We need the outer cover of a 12-channel pipette's head, which also slides down 4.1 mm to push the tips off. Heights run from the tip cones' ends. It surrounds a fixed frame, 108.4 mm wide and 13.4 mm thick over its screws, from 17 to 76.8 mm, with a central boss 16.1 mm across above 61.5 mm. A 12.7 mm neck tube continues upward, and round it a spring, 14.8 mm across, fills 76.8 to 106.2 mm and lifts the cover with 3.4 to 4.5 N. A pusher 8 mm wide, 8.3 to 10.2 mm off the axis, comes down on the cover at 108 mm with up to 41 N, from any side, since the head swivels. At 16 mm it meets a plate guided on the cones, whose two barbs, 115 mm apart over their tips and 4.9 mm wide, catch 10 mm higher. The head may be 130 mm wide and gets wiped with ethanol. 5,000 a year.

One hollow piece does both jobs. I mould it in PC-ABS with 1.8 mm walls, drawn along its axis off a long core, so no seam runs down the faces. Two slides form the windows for the barbs.

It is 117.6 mm wide at the mouth and narrows upward, which gives the core its draft. Flat faces that follow the frame would leave only about 7.1 mm from the axis at its top, and the boss needs 8.05 mm, so a ridge runs up the middle of both faces. It leads into a round collar, 22.2 mm across, that offers the pusher the same face at every angle.

The collar's end is a 1.8 mm floor, with the pusher on top and the spring beneath. Its 12.95 mm bore slides on the tube. The push is off centre by about 9.3 mm, or 380 N mm, but bore and plate guide the cover some 95 mm apart, so each sees only about 4 N sideways.

The part in build123d (millimetres):

```python
"""Head housing. Slides down over the frame to throw the tips off."""

from functools import cache
from build123d import *

DRAFT, WALL = 1, 1.8
HEAD = [(16, 58.8, 8, 52.5, 11.6), (67.5, 58.3, 4.8, 52, 9.3), (81.5, 54.6, 4.2, 50.5, 8.7), (83, 52.6, 2.5, 48.5, 5.5)]
RIDGE_END, RIDGE_END_H = 102, 11.15  # beyond the shoulder, the ridge runs on as an eight-sided neck
BLENDS = [(8.2, 5.8, 12), (9.1, 6.1, 11.55), (9.4, 6.4, 11.4), (9.4, 6.4, 8.2)]  # of the ridge into the faces: half width of its foot and its crest, height
SHOULDER_X = HEAD[-1][0]
COLLAR_END = 108
COLLAR_D = 22.2
BARB_X = 26
TUBE_D = 12.7
NECK = 11.25
FLAT = 6
CUT = Mode.SUBTRACT


def drawn(outline, z0, z1, draft):
    """A sketch at height z0, drawn to z1 and narrowing by its draft on the way."""
    with BuildPart() as part:
        extrude(outline, abs(z1 - z0), taper=draft)
        if part.part.center().Z * (z1 - z0) < 0:
            mirror(about=Plane.XY, mode=Mode.REPLACE)
    return Pos(0, 0, z0) * part.part


def prism(points, z0, z1, draft=DRAFT, r=0, inset=0):
    with BuildSketch() as outline:
        Polygon(*points, align=None)
        if inset:
            offset(amount=-inset, kind=Kind.INTERSECTION)
        if r:
            fillet(outline.vertices(), r)
    return drawn(outline.sketch, z0, z1, draft)


def block(x0, x1, y0, y1, z0, z1, draft=DRAFT, r=0):
    return prism([(x0, y0), (x1, y0), (x1, y1), (x0, y1)], z0, z1, draft, r)


def pad(at, size, z0, z1, more=0, draft=DRAFT, r=0):
    """A block about a centre, larger by more on each side."""
    dx, dy = size[0] / 2 + more, size[1] / 2 + more
    return block(at[0] - dx, at[0] + dx, at[1] - dy, at[1] + dy, z0, z1, draft, r)


def turned(*rows):
    """A round piece about X, from the corners (x, diameter) of its section."""
    with BuildPart() as part:
        with BuildSketch():
            Polygon(*[(x, d / 2) for x, d in rows], align=None)
        revolve(axis=Axis.X)
    return part.part


def rod(d, x0, x1, bore=0):
    return turned((x0, bore), (x0, d), (x1, d), (x1, bore))


def lofted(sections, inset=0, r=0):
    """A faceted body along X through sections (x, corners)."""
    with BuildPart() as part:
        for x, corners in sections:
            with BuildSketch(Plane.YZ.offset(x)) as outline:
                Polygon(*corners, align=None)
                if inset:
                    offset(amount=-inset, kind=Kind.INTERSECTION)
                if r:
                    fillet(outline.vertices(), r)
        loft(ruled=True)
    return part.part


def octagon(w, side, face, h):
    return [(w, -side), (w, side), (face, h), (-face, h), (-w, side), (-w, -side), (-face, -h), (face, -h)]


def ridged(w, side, face, h, foot, crest, top):
    quarter = [(w, side), (face, h), (foot, h), (crest, top)]
    half = quarter + [(-y, z) for y, z in quarter[::-1]]
    return half + [(-y, -z) for y, z in half]


@cache
def head_body(wall=0):
    """The housing's outside, or with wall the room in it."""
    rows = [*HEAD[:2], (SHOULDER_X - wall, *HEAD[2][1:])] if wall else HEAD
    bore, step = COLLAR_D - 2 * wall, RIDGE_END - wall / 2
    neck = [(rows[2][0] - wall / 2, BLENDS[2][2]), (RIDGE_END, RIDGE_END_H)]
    case = lofted([(x, ridged(*s, *blend)) for (x, *s), blend in zip(rows, BLENDS)], wall, 4 - wall)
    if wall:
        case = case.fillet(wall / 2, case.faces().sort_by(Axis.X)[-1].edges())
    with BuildPart() as part:
        add(lofted([(x, octagon(h, h - NECK + FLAT, h - NECK + FLAT, h)) for x, h in neck], wall, 3 - wall))
        add(turned((0, 0), (0, bore + 7), (step - 4, bore + 7), (step, bore - 1), (step, 0)), mode=Mode.INTERSECT)
        add(case)
        add(turned((97, 0), (97, bore), (COLLAR_END - wall - 0.4, bore - 0.2), (COLLAR_END - wall, bore - 1), (COLLAR_END - wall, 0)))
    return part.part


def barb_window(side, reach=3):
    """In the housing's narrow side"""
    return pad((BARB_X + 1.8, side * (HEAD[0][1] - 2.5 + reach / 2)), (3.6, reach), -2.8, 2.8, draft=0)


with BuildPart() as part:
    add(head_body())
    add(head_body(WALL), mode=CUT)
    add(rod(TUBE_D + 0.25, COLLAR_END - 3, COLLAR_END), mode=CUT)
    for side in (-1, 1):
        add(barb_window(side), mode=CUT)

result = part.part
```
